300 times a year, a pressed-on polyurethane tyre with a steel band, 190 mm bore and 80 mm wide, has to be carried by the output flange of a stacker's drive gearbox. The flange has a 59.94 mm spigot 14 mm long, a 130 mm face that lies 8 mm from the wheel's mid-plane toward the gearbox, and six M12 threads 22 mm deep on a 100 mm circle; the gearbox housing begins 48 mm from the mid-plane on that side. The wheel carries up to 14 kN, drives with 450 N m and brakes with 900 N m, and worn tyres are pressed off and replaced.

The band must grip by interference, so the seat is turned to 190.25 mm, 0.25 over the tyre's bore. On the gearbox side a collar 3 mm high and 3 mm wide stops the tyre when it is pressed on from the open side. The collar ends 43 mm from the mid-plane, 5 mm clear of the housing.

The rim under the tyre is 13 mm thick, so it doesn't shrink away from the band. A 16 mm web in the middle carries the wheel load straight under the tread. Its 60 mm bore centres on the spigot, and six 13.5 mm holes take the bolts. Their heads lie in the hollow on the open side, within reach of a long key.

Braking puts 900 / 0.05 = 18 kN on the bolt circle. Six M12 bolts at 40 kN each hold about 36 kN by friction at 0.15, so they aren't sheared.

The shape is round but for the bolt holes: C45, turned, then drilled.

CAD program (CadQuery, mm):

```python
"""Drive rim."""

import cadquery as cq

CLEAR = {3: 3.4, 4: 4.5, 5: 5.5, 6: 6.6, 8: 9, 10: 11, 12: 13.5, 16: 17.5}
RIM_R = 95
DRIVE_W = 80
WHEEL_PCD = 100
TYRE_GRIP = 0.25

w, r, well, web = DRIVE_W / 2, RIM_R + TYRE_GRIP / 2, RIM_R - 13, 8

part = (
    cq.Workplane("XZ")
    .polyline([
        (30, -web), (well, -web), (well, -w), (r, -w), (r, w),
        (r + 3, w), (r + 3, w + 3), (well, w + 3), (well, web), (30, web),
    ])
    .close()
    .revolve(360, (0, 0), (0, 1))
)
part = part.faces("<Z").edges().chamfer(1)
part = part.faces(">Z").edges(cq.selectors.RadiusNthSelector(0)).chamfer(1)
part = part.faces(">Z").edges(cq.selectors.RadiusNthSelector(-1)).chamfer(0.5)
part = part.edges("%CIRCLE").edges(cq.selectors.RadiusNthSelector(0)).chamfer(0.5)

holes = (
    cq.Workplane("XY")
    .workplane(offset=-web)
    .polarArray(WHEEL_PCD / 2, 0, 360, 6)
    .circle(CLEAR[12] / 2)
    .extrude(2 * web)
)

result = part.cut(holes)
```
